A mower's battery box, 25 kg when full, overhangs its rear axle beam on two arms, each of which is this part. From the beam's rear face, the box floor reaches back 187 mm and its weight acts at about 75 mm. M8 bolts come down through the floor at 32 and 132 mm and must be tightened firmly, because the machine shakes and bumps over stones; take five times the weight. The floor is level with the beam's top. The beam's lip is 30 mm deep there. On each side of the arm a 3 mm gusset in S235 passes under the lip, reaches 22 mm below it and is welded to the first 38 mm of the arm's side. Yearly need: 800.

Five times 25 kg, shared by two arms, is 613 N each. At 75 mm that bends the root by 46 N m. A 40 × 40 × 2 mm square tube in S235 takes it at about 13 MPa, so strength doesn't decide the section. I keep this size for its wide flat top under the floor and for its tall sides, to which the gussets are welded. The weld to the lip isn't enough by itself, because the tube's lowest 10 mm, with its bottom wall, hang below the lip. The gussets carry the bending past it: under the lip, two plates 3 mm thick and 22 mm deep take the 46 N m at about 95 MPa, even without the lip's help.

Tightening an M8 bolt straight through would draw the 2 mm walls together and the joint would work loose. The two cross holes are therefore 16.2 mm, for 16 mm sleeves as long as the tube is high, which are welded in and carry the clamping force.

The arm is sawn at 168 mm. It supports both bolts and stops 19 mm short of the box's rear wall.

CAD program (CadQuery, mm):

```python
"""Box bearer. Its z runs rearward along the tube's axis from the beam's rear face; its y points down in the machine."""

import cadquery as cq

SIDES = (-1, 1)  # right, left
TUBE, TUBE_WALL, TUBE_R = 40, 2, 4  # square tube of frame and arms
DECK_Z = 195
BEAM_Y = (368, 488)
RAIL_X = 212
BEARER_LENGTH = 168
SLEEVE_D = 16
BOX_AT = (450, DECK_Z)
BOX_BOLTS = [(s * RAIL_X, y) for s in SIDES for y in (70, 170)]


def square_tube(size, wall, r, length):
    bore = size - 2 * wall
    outside = cq.Workplane("XY").rect(size, size).extrude(length).edges("|Z").fillet(r)
    inside = cq.Workplane("XY").rect(bore, bore).extrude(length).edges("|Z").fillet(r - wall)
    return outside.cut(inside)


BEARER_HOLES = [BOX_AT[0] + y - BEAM_Y[1] for _, y in BOX_BOLTS[:2]]

holes = (
    cq.Workplane("XZ")
    .pushPoints([(0, z) for z in BEARER_HOLES])
    .circle((SLEEVE_D + 0.2) / 2)
    .extrude(TUBE, both=True)
)

result = square_tube(TUBE, TUBE_WALL, TUBE_R, BEARER_LENGTH).cut(holes)
```
